Two belts pull a pulley to the same side with about 314 N together, and its fixed axle must also tension one of them by moving the pulley about 1 mm each way. The pulley has two 10 x 19 x 5 bearings, 43.4 mm over their outer faces. At one end a plastic wall holds a 5 mm dowel that stands out 8 mm; 48.6 mm from that wall lies an aluminium plate with a 5.2 mm hole for an M5 screw, in line with the dowel. Once the pulley is in, the axle can only be reached from the side, through an 8 mm gap beside the plate. It sits in a robot arm's shoulder; ten are built a year.

Dowel and screw lie in one line, so the axle can turn about them. If its journal stands 1 mm off that line, half a turn moves the pulley 1 mm each way, and no slide is needed. More offset would thin the wall beside the 5 mm holes, which is 10 / 2 - 2.5 - 1 = 1.5 mm.

I turn it from 13 mm hexagon bar in free-cutting steel. The journal is 9.99 mm for a slip fit in the bearings and 43.4 long. A 12.7 mm shoulder touches the inner ring only. The hexagon is left 4.5 mm long as a head.

A spanner would not reach it well, so one flat has a 2.5 mm hole, 3 deep, for a 2 mm key put in through the gap. The M5 thread, 11 mm deep, then pulls the head against the plate and clamps the setting. The dowel's hole is 9 mm deep, so the dowel never bottoms.

The model, in FreeCAD:

```python
"""Eccentric axle. Turned about the dowel and the screw in its ends, by a 2 mm key in its tommy hole, it tensions the second belt; the screw then clamps it.

z runs along the journal's axis, from the dowel's end to the plate. The plastic wall is at z = -0.2, and dowel and screw lie at y = 1.
"""

import math
import FreeCAD as App
import Part
from FreeCAD import Vector

LEAD_IN = 0.5
REAMED = 0.03  # a pin, axle or small bearing in a reamed hole
SLIP = 0.01  # off a turned journal
B6800 = (10, 19, 5)
FLANGE_T = 1
SHOULDER_MOTOR_Y = 11
MOUNT_T = 3
STAGE_Y = ((2, -8.4), (-17.2, -33.4), (-35.4, -55.9))  # the teeth of the drive's three belt stages; this pulley has the first two
COLLAR_L = 7
ECCENTRIC, ECCENTRIC_HEX, ECCENTRIC_PIN, ECCENTRIC_THREAD, TAP_DRILL = 1, 13, (5, 20, 12), (11, 14), 4.2  # pin: diameter, length, depth in the plastic wall
TOMMY = (2.5, 3, 210)  # hole in the flat that faces out to the gap at the side: diameter, depth, angle


def stub(d, length, lead=LEAD_IN):
    """A journal or pilot, from its root to its chamfered tip."""
    tip = Part.makeCone(d / 2 - lead, d / 2, lead)
    return tip.fuse(Part.makeCylinder(d / 2, length - lead, Vector(0, 0, lead)))


def ring_face(bearing):
    """Diameters up to which a shoulder touches the inner ring only, and from which the outer ring only."""
    d, outside, _ = bearing
    return d + 0.3 * (outside - d), outside - 0.3 * (outside - d)


MOUNT_Y = SHOULDER_MOTOR_Y - MOUNT_T
FIRST_PULLEY_Y = (STAGE_Y[0][0] + FLANGE_T, STAGE_Y[1][1] - COLLAR_L)
ECCENTRIC_L, ECCENTRIC_JOURNAL = MOUNT_Y - FIRST_PULLEY_Y[1], FIRST_PULLEY_Y[0] - FIRST_PULLEY_Y[1]
TOMMY_Z = (ECCENTRIC_JOURNAL + LEAD_IN + ECCENTRIC_L) / 2

d, (pin_d, pin_l, pin_depth), (thread_l, drill_l), (tommy_d, tommy_l, tommy_angle) = B6800[0] - SLIP, ECCENTRIC_PIN, ECCENTRIC_THREAD, TOMMY
head = ECCENTRIC_JOURNAL + LEAD_IN

corner_r = ECCENTRIC_HEX / 2 / math.cos(math.radians(30))
corners = [Vector(corner_r * math.cos(math.radians(a)), corner_r * math.sin(math.radians(a)), head) for a in range(0, 360, 60)]
hexagon = Part.Face(Part.makePolygon(corners + corners[:1])).extrude(Vector(0, 0, ECCENTRIC_L - head))
shoulder = Part.makeCylinder(ring_face(B6800)[0] / 2, head - ECCENTRIC_JOURNAL, Vector(0, 0, ECCENTRIC_JOURNAL))
journal = stub(d, ECCENTRIC_JOURNAL, lead=0.3)
axle = hexagon.fuse([shoulder, journal]).removeSplitter()

pin_hole = Part.makeCylinder((pin_d + REAMED) / 2, pin_l - pin_depth + 1, Vector(0, ECCENTRIC, 0))
thread = Part.makeCylinder(5 / 2, thread_l, Vector(0, ECCENTRIC, ECCENTRIC_L - thread_l))
drill = Part.makeCylinder(TAP_DRILL / 2, drill_l, Vector(0, ECCENTRIC, ECCENTRIC_L - drill_l))

outward = Vector(math.cos(math.radians(tommy_angle)), math.sin(math.radians(tommy_angle)), 0)
tommy_hole = Part.makeCylinder(tommy_d / 2, tommy_l, outward * (ECCENTRIC_HEX / 2) + Vector(0, 0, TOMMY_Z), outward * -1)

for hole in (pin_hole, thread, drill, tommy_hole):
    axle = axle.cut(hole)

result = axle.removeSplitter()
Part.show(result)
```
